A wheeled laboratory stand has a low base whose corners step up over its castors. This is the lower rail along the back. It holds down the posts that carry a table forward of them.

Measured from the rail's middle, x along it:
- It lies between 35 and 75 mm above the floor.
- At x = ±715 it meets upright corner pieces, 40 x 40 mm. Each corner must close, with outer faces at x = ±735.
- Cross members, 40 x 40 mm, butt against its front face at x = ±405.
- Post feet lie on its top. Their M8 bolts pass vertically at x = ±280, with nuts underneath.
- With the heaviest model at the worst place on the table, one bolt pulls up with 800 N.
- Indoor use, in plain view.
- 30 a year.

The corner pieces set the section: 40 x 40 mm box tube, here with 2 mm walls, in S235 that welds and coats with the rest of the base. Both ends are sawn at 45 degrees, so each corner closes as a mitre without a cap. The rail is 1470 mm long underneath and 1390 mm on top.

An M8 bolt tightened through a bare tube would squeeze its walls together. The two holes are therefore 12.1 mm, to take a 12 mm sleeve brazed in at full height. They are drilled in a jig, 560 mm apart.

Taken as held at the cross members, the rail sees at most 800 N x 125 mm = 100 N m. At the drilled section, with a modulus of about 2660 mm³, that is 38 MPa.

The part in CadQuery (millimetres):

```python
"""Rear long rail."""

import cadquery as cq

TUBE_WALL, TUBE_CORNER = 2, 3
BASE_TUBE = (40, 40)
POST_TUBE = (40, 30)
SLEEVE = {6: 10, 8: 12}
SLEEVE_PLAY = 0.1
SLEEVE_HOLE = {bolt: d + SLEEVE_PLAY for bolt, d in SLEEVE.items()}
BASE_L = 1470
HALF = BASE_TUBE[0] / 2
END_X = BASE_L / 2 - HALF
CABINET_W = 600
POST_X = (CABINET_W - POST_TUBE[0]) / 2


def box_tube(size, length):
    """Box tube along X, about the origin, with square ends."""
    outer = (
        cq.Workplane("YZ")
        .rect(*size)
        .extrude(length / 2, both=True)
        .edges("|X")
        .fillet(TUBE_CORNER)
    )
    bore = (
        cq.Workplane("YZ")
        .rect(size[0] - 2 * TUBE_WALL, size[1] - 2 * TUBE_WALL)
        .extrude(length / 2, both=True)
        .edges("|X")
        .fillet(TUBE_CORNER - TUBE_WALL)
    )
    return outer.cut(bore)


def make_long_rail():
    # 45 degree bevels at both ends, the long side at the bottom
    reach = BASE_TUBE[1]
    bevels = (
        cq.Workplane("XZ")
        .polyline([
            (-END_X - reach, -reach),
            (END_X + reach, -reach),
            (END_X - reach, reach),
            (-END_X + reach, reach),
        ])
        .close()
        .extrude(BASE_TUBE[0], both=True)
    )
    return box_tube(BASE_TUBE, 2 * (END_X + sum(BASE_TUBE))).intersect(bevels)


result = (
    make_long_rail()
    .faces(">Z")
    .workplane(origin=(0, 0, 0))
    .rarray(2 * POST_X, 1, 2, 1)
    .hole(SLEEVE_HOLE[8])
)
```
